- A transfer cart's front wheels hang on a rocker that swings 2.5° each way about a lengthwise pin. This bush is the bearing between pin and frame, one at each end.
- Pin: 80 mm diameter, hardened and tempered steel. It brings grease to the middle of the bush.
- Frame lug: 50 mm thick, bored 95 mm. Lugs are bored loose and then welded in place on a mandrel, so expect small errors of alignment.
- Beside the lug's outer face, 5.5 mm away, stands the rocker's steel boss, 138 mm in diameter. It must not rub on the lug, and should have about half a millimetre of end play.
- Radial load up to 185 kN, slow rocking only.
- Dust and splash; greased at service.
- 120 needed yearly.

Slow rocking under a high load suits a greased plain bush. Phosphor bronze runs well on a steel pin, and at this number the bush is turned from bar.

It fills the lug's 50 mm and carries a 5 mm flange, which takes the thrust of the boss and leaves 0.5 mm of end play. The flange is 118 mm across, inside the boss's face. Its bore bears too, so the pressure is 185 kN / (80 × 54) = 43 N/mm².

The outside is 95.08 mm, a press fit of 0.08 mm in the lug, with a 1 mm lead-in at the entering end. The bore is 80.3 mm before pressing. That play is wide for a bearing, but the two lugs are lined up by welding, and a close fit could bind the pin. The wall is 7.4 mm. Grease arrives through the pin, so the bush needs no hole of its own.

The part in build123d (millimetres):

```python
"""Rocker bush."""

from build123d import *

LEAD_IN = 1
PIN_D = 80
BUSH_D = 95
BUSH_FLANGE = (118, 5)
BUSH_PRESS = 0.08
BUSH_PLAY = 0.3
LUG_T = 50


def half_section(*points):
    """A turned outline of (radius, z) points, to be revolved about Z."""
    with BuildSketch(Plane.XZ) as section:
        with BuildLine():
            Polyline(*points, close=True)
        make_face()
    return section.sketch


def flanged_bush(inside, outside, length, flange):
    """Its flange stands on z = 0."""
    bore, seat, rim, top = inside / 2, outside / 2, flange[0] / 2, flange[1]
    with BuildPart() as bush:
        revolve(half_section((bore, -length), (seat - LEAD_IN, -length), (seat, LEAD_IN - length), (seat, 0), (rim, 0), (rim, top), (bore + LEAD_IN, top), (bore, top - LEAD_IN)), Axis.Z)
    return bush.part


ROCKER_BUSH = (PIN_D + BUSH_PLAY, BUSH_D + BUSH_PRESS, LUG_T, BUSH_FLANGE)

result = flanged_bush(*ROCKER_BUSH)
```
